Three nested shafts run through a robot's forearm. This is the middle one, which drives the wrist's tilt. Positions are from its front end.

- Front: a mitre gear, bore 30, with a 5 mm keyway, covers the first 14 mm. A spacer, with the same keyway right through, and a shim behind it reach to 34.5 mm and carry its thrust.
- A 6206 ball bearing (30 × 62 × 16) from 36 to 52 mm locates the shaft both ways.
- A needle bearing runs directly on the shaft, Ø30, from 723 to 743 mm.
- Rear: a spur wheel, bore 30, with a 5 mm keyway, sits from 745 mm to the end at 767 mm.
- Inside, a Ø15 rod turns in a 21 × 16 needle cup at each end. Its thrust bearings press on both end faces.
- Outside, a tube of 36 mm bore surrounds it.
- Load: 27 N·m peak at up to 3,000 rpm, in grease.
- 1,500 a year.

A rod has to pass through and needles run on the outside, so I take hardened shaft tube of 1 3/16 × 3/16 inch. It is sawn to 767 mm and ground from 30.16 to 30 mm. Its 20.64 mm bore needs opening only to 20.98 at each end to grip the needle cups.

The bearing's journal is ground 0.01 mm larger than the rest. A groove 1.6 mm wide and 0.4 mm deep on each side of it takes a snap ring. These hold the bearing, and the front one also passes the mitre gear's thrust on to it.

Each end has a seat for a 5 × 5 × 18 key, 3 mm deep, which leaves about 1.5 mm of wall below it.

At 27 N·m the plain tube bears 6.5 MPa in shear and twists about 0.23°. Between the 6206 and the outer needle bearing, its first whirling speed is near 9,300 rpm, three times what it runs at.

CAD program (FreeCAD, mm):

```python
"""J5 shaft."""

import FreeCAD as App
import Part
from FreeCAD import Vector

FOREARM_LENGTH = 1015
BREAK = 0.5
GRIP = 0.02
JOURNAL = 0.01
J6_SHAFT_D = 15
KEY_RISE = {5: 2, 6: 2.5, 8: 3, 10: 3}  # DIN 6885: a key of this width stands so far out of its shaft
KEY = 5
KEY_LENGTH = 18
J5_WHEEL_SHAFT = 30
J6_WHEEL_LENGTH = 22
SMALL_BEVEL = (20, 8, J6_SHAFT_D, 28, 32)
B6206 = (30, 62, 16)
HK1516 = (15, 21, 16, 2, 20)  # bore, outside, width, needle, count
AXK1528 = (15, 28, 4)
SHIM = (15, 21, 1)
CIRCLIP_15_THICK = 1  # DIN 471
CIRCLIP_30_GROOVE, CIRCLIP_30_WIDE = 29.2, 1.6  # snap ring SW 30; its groove is plunge-ground 0.4 deep, and holds 3.7 kN
GEARBOX_ROOM = (-261, -182)
NECK_BEARING = 72
WHEEL_BACK = FOREARM_LENGTH + GEARBOX_ROOM[1] - 2
J6_CIRCLIP = WHEEL_BACK - J6_WHEEL_LENGTH - CIRCLIP_15_THICK
J5_SHAFT = (SMALL_BEVEL[4] + AXK1528[2], J6_CIRCLIP - SHIM[2] - AXK1528[2])  # both ends
J5_HELD = (NECK_BEARING, NECK_BEARING + B6206[2])  # between the tube's snap rings
KEY_IN = 11  # a key's middle from its shaft's end


def spin(profile):
    """Revolves (radius, height) corners about z."""
    points = [Vector(r, 0, z) for r, z in profile]
    face = Part.Face(Part.makePolygon(points + points[:1]))
    return face.revolve(Vector(0, 0, 0), Vector(0, 0, 1), 360)


def contour(steps, way):
    """The (radius, z) line of stepped diameters, with the edges broken; way is 1 outside and -1 inside."""
    line, start = [], 0
    for k, (d, end) in enumerate(steps):
        r = d / 2
        line += [(r - way * BREAK, start), (r, start + BREAK)] if k == 0 or way * (d - steps[k - 1][0]) > 2 * BREAK else [(r, start)]
        line += [(r, end - BREAK), (r - way * BREAK, end)] if k == len(steps) - 1 or way * (d - steps[k + 1][0]) > 2 * BREAK else [(r, end)]
        start = end
    return line


def stepped(d, ends, start, *steps):
    """The outside of a shaft that is plain but for its journals, grooves and collars, which follow each other from start."""
    return tuple((size, end - ends[0]) for size, end in ((d, start), *steps, (d, ends[1])))


J5_BORE = 20.64
J5_LENGTH = J5_SHAFT[1] - J5_SHAFT[0]
J5_OUTSIDE = stepped(J5_WHEEL_SHAFT, J5_SHAFT, J5_HELD[0] - CIRCLIP_30_WIDE, (CIRCLIP_30_GROOVE, J5_HELD[0]),
                     (B6206[0] + JOURNAL, J5_HELD[1]), (CIRCLIP_30_GROOVE, J5_HELD[1] + CIRCLIP_30_WIDE))
J5_INSIDE = ((HK1516[1] - GRIP, HK1516[2]), (J5_BORE, J5_LENGTH - HK1516[2]), (HK1516[1] - GRIP, J5_LENGTH))
KEY_SEATS = (KEY_IN, J5_LENGTH - KEY_IN)


def make_parallel_key(shaft, z):
    x = shaft / 2 + KEY_RISE[KEY] - KEY
    r = KEY / 2
    low, high = z - KEY_LENGTH / 2, z + KEY_LENGTH / 2
    a, b = Vector(x, -r, low + r), Vector(x, r, low + r)
    c, d = Vector(x, r, high - r), Vector(x, -r, high - r)
    outline = Part.Wire([
        Part.Arc(a, Vector(x, 0, low), b).toShape(),
        Part.LineSegment(b, c).toShape(),
        Part.Arc(c, Vector(x, 0, high), d).toShape(),
        Part.LineSegment(d, a).toShape(),
    ])
    return Part.Face(outline).extrude(Vector(KEY, 0, 0))


shaft = spin(contour(J5_OUTSIDE, 1) + contour(J5_INSIDE, -1)[::-1])
for z in KEY_SEATS:
    shaft = shaft.cut(make_parallel_key(J5_WHEEL_SHAFT, z))

result = shaft
Part.show(result)
```
